- Keeps the spray of a floor scrubber's 508 mm rotating pad under the machine, on the left half of its skirt.
- Datum: the skirt's outer wall at the middle of the nose, and the floor.
- The wall runs 267 mm sideways, turns back round a 22 mm corner, runs 405 mm, then bends inwards by 14.6° (radius 60) for about 170 mm. Lengths are to the sharp corners.
- M5 threads in the wall, 114 mm above the floor, at 30, 125, 215, 330, 470, 610, 712 and 812 mm along it.
- A 20 mm high metal strip, centred on the screws, presses on the outside.
- The wall's lower edge is 96.5 mm above the floor.
- The gap to the floor must be 5 to 15 mm, and door sills 15 mm high must pass.
- 2,000 a year.

Sills can be as high as the widest permitted gap, so the curtain has to bend over them and spring back. Chloroprene rubber 3 mm thick does that and stands up to water and detergent.

It is cut flat on a steel-rule die, holes included. The corner and the bend form when it is screwed to the wall, so it needs no mould.

The height is 116 mm, from 10 to 126 mm above the floor. The lower edge sits in the middle of the permitted gap, and 86.5 mm of rubber hangs free below the wall to bend. The upper edge stands 2 mm above the pressing strip, so the strip clamps rubber over its full height.

The eight holes are 5.5 mm for M5 screws. The curtain begins beside the centre line and ends about 20 mm past the last screw.

The part in FreeCAD (millimetres):

```python
"""Left curtain. The skirt's outer wall at the middle of the nose stands at x = 3, y = 0; the floor is z = 0."""

import math

import FreeCAD as App
import Part
from FreeCAD import Vector

SKIRT = [(3, -267, 22), (408, -267, 60), (577, -223, 14)]
BLADE = 3
CURTAIN_Z = (10, 126)
TRIM_Z = 114
CURTAIN_END = 572


def skirt_points(d):
    """Ends of the lines and arcs of half the skirt, and the arcs' middles, at a distance outside it, from the middle of the nose."""
    (x0, y0, r0), (x1, _, r1), (x2, y2, _) = SKIRT
    a = math.atan2(y2 - y0, x2 - x1)
    t = r1 * math.tan(a / 2)
    dx, dy = d * math.sin(a), -d * math.cos(a)
    m = (r0 + d) * math.sqrt(0.5)
    return [
        Vector(x0 - d, -0.5),
        Vector(x0 - d, y0 + r0),
        Vector(x0 + r0 - m, y0 + r0 - m),
        Vector(x0 + r0, y0 - d),
        Vector(x1 - t, y0 - d),
        Vector(x1 - t + (r1 + d) * math.sin(a / 2), y0 + r1 - (r1 + d) * math.cos(a / 2)),
        Vector(x1 + t * math.cos(a) + dx, y0 + t * math.sin(a) + dy),
        Vector(CURTAIN_END + dx, y0 + (CURTAIN_END - x1) * math.tan(a) + dy),
    ]


def skirt_line(points):
    """Edges of the lines and tangent arcs through the points, in turn."""
    return [
        Part.LineSegment(points[0], points[1]).toShape(),
        Part.Arc(points[1], points[2], points[3]).toShape(),
        Part.LineSegment(points[3], points[4]).toShape(),
        Part.Arc(points[4], points[5], points[6]).toShape(),
        Part.LineSegment(points[6], points[7]).toShape(),
    ]


near = skirt_points(0)
far = skirt_points(BLADE)[::-1]
line = skirt_line(near)

# the band that follows half the skirt
end = Part.LineSegment(near[-1], far[0]).toShape()
start = Part.LineSegment(far[-1], near[0]).toShape()
band = Part.Face(Part.Wire(line + [end] + skirt_line(far) + [start]))
band.translate(Vector(0, 0, CURTAIN_Z[0]))
result = band.extrude(Vector(0, 0, CURTAIN_Z[1] - CURTAIN_Z[0]))

# screw holes, square to the skirt
for d in (30, 125, 215, 330, 470, 610, 712, 812):
    for edge in line:
        if d <= edge.Length:
            break
        d -= edge.Length
    at = edge.getParameterByLength(d)
    way = edge.tangentAt(at).cross(Vector(0, 0, 1))
    middle = edge.valueAt(at) + Vector(0, 0, TRIM_Z)
    hole = Part.makeCylinder(5.5 / 2, 2 * 8, middle - way * 8, way)
    result = result.cut(hole)

Part.show(result)
```
